- This pin is the crank of a prosthetic finger: a flat link pulls on its middle and closes the finger.
- It spans an aluminium fork with 11.1 mm between the cheeks. Measured from the fork's centre, one cheek can take a blind hole to 7.2 mm; the other is open to its outer face at about 8 mm.
- The link is 1.5 mm thick, runs on the centre plane, and has a 3.1 mm eye. The pin slides in the link's window when the finger is knocked.
- A sprung guide's head waits in that window, 1.35 mm from the pin's axis. The pin must push it back as it enters from the side.
- Pull: 1.13 kN with 25 kg on the finger. The link tears at about 1.43 kN, and the pin must outlast it.
- Clinics take it out with hand tools to change the link.
- Sweat and dust reach it. 1,200 needed a year.

The link must fail first, so the pin is sized at 1.43 kN. Half of that on a 5.8 mm arm, to the middle of the cheek's seat, bends it with 4.1 N m; a 2.98 mm pin, 2.6 mm³ in modulus, then sees about 1,600 MPa. Only a hardened steel stands that at this diameter. O1 tool steel is turned, hardened and ground, and nickel plated against sweat. Plating leaves hydrogen, which can crack steel this hard under a steady load, so the pins go into an oven at 190 °C within four hours of plating and stay there for a day.

A press fit would be hard on the aluminium at each change, so the pin screws in. Its head is threaded M4 x 0.5 over 1.95 mm, in the open cheek, and it tightens against the floor of the blind hole. A 1.5 mm hexagon socket, 1.2 mm deep, takes a common key. The head ends 7.5 mm from the centre, inside the finger's face.

The leading end has a 0.4 mm cone. Its tip is 1.09 mm in radius, so it passes under the waiting guide head at 1.35 mm and then lifts it onto the shank.

The part in build123d (millimetres):

```python
"""Drive pin. A hardened pin with a cone point, a threaded head and a hexagon socket."""

from build123d import *

DRIVE_PIN_ENDS = (-7.2, 7.5)
DRIVE_PIN_POINT = 0.4
DRIVE_PIN_THREAD = 4
DRIVE_PIN_KEY = 1.5
KNUCKLE_BUSH_PROUD = 0.1
CAST_PLAY = 0.4  # the fork's whole side play on the knuckle between its cheeks
BOSS_W = 10.5
FORK_W = BOSS_W + 2 * KNUCKLE_BUSH_PROUD + CAST_PLAY


def outline(points):
    """A polygon; a third number rounds that corner."""
    face = Face(Wire.make_polygon([p[:2] for p in points]))
    for p in points:
        if len(p) > 2:
            face = face.fillet_2d(p[2], [face.vertices().sort_by_distance((*p[:2], 0))[0]])
    return face if face.normal_at().Z > 0 else -face


def turned(points):
    """A half section (radius, z), revolved."""
    return Solid.revolve(Plane.XZ * outline(points), 360, Axis.Z)


def drill(at, way, d, depth, sink=0.0, point=False):
    """A hole in the part being built, with a 90 degree countersink or lead-in, and the drill's point if it is blind."""
    mouth = [(0, -1), (sink / 2, -1), (sink / 2, 0), (d / 2, (sink - d) / 2)] if sink else [(0, 0), (d / 2, 0)]
    add(Plane(at, z_dir=way) * turned([*mouth, (d / 2, depth), (0, depth + 0.3 * d * point)]), mode=Mode.SUBTRACT)


PIVOT_SHANK = 2.98

(tip, top), r, head, neck = DRIVE_PIN_ENDS, PIVOT_SHANK / 2, DRIVE_PIN_THREAD / 2, FORK_W / 2
with BuildPart() as pin:
    add(turned([(0, tip), (r - DRIVE_PIN_POINT, tip), (r, tip + DRIVE_PIN_POINT), (r, neck), (head, neck), (head, top), (0, top)]))
    drill((0, 0, top), (0, 0, -1), DRIVE_PIN_KEY, DRIVE_PIN_KEY - 0.3, point=True)
    with BuildSketch(Plane.XY.offset(top)):
        RegularPolygon(DRIVE_PIN_KEY / 2 + 0.01, 6, major_radius=False)
    extrude(amount=0.3 - DRIVE_PIN_KEY, mode=Mode.SUBTRACT)

result = pin.part
```
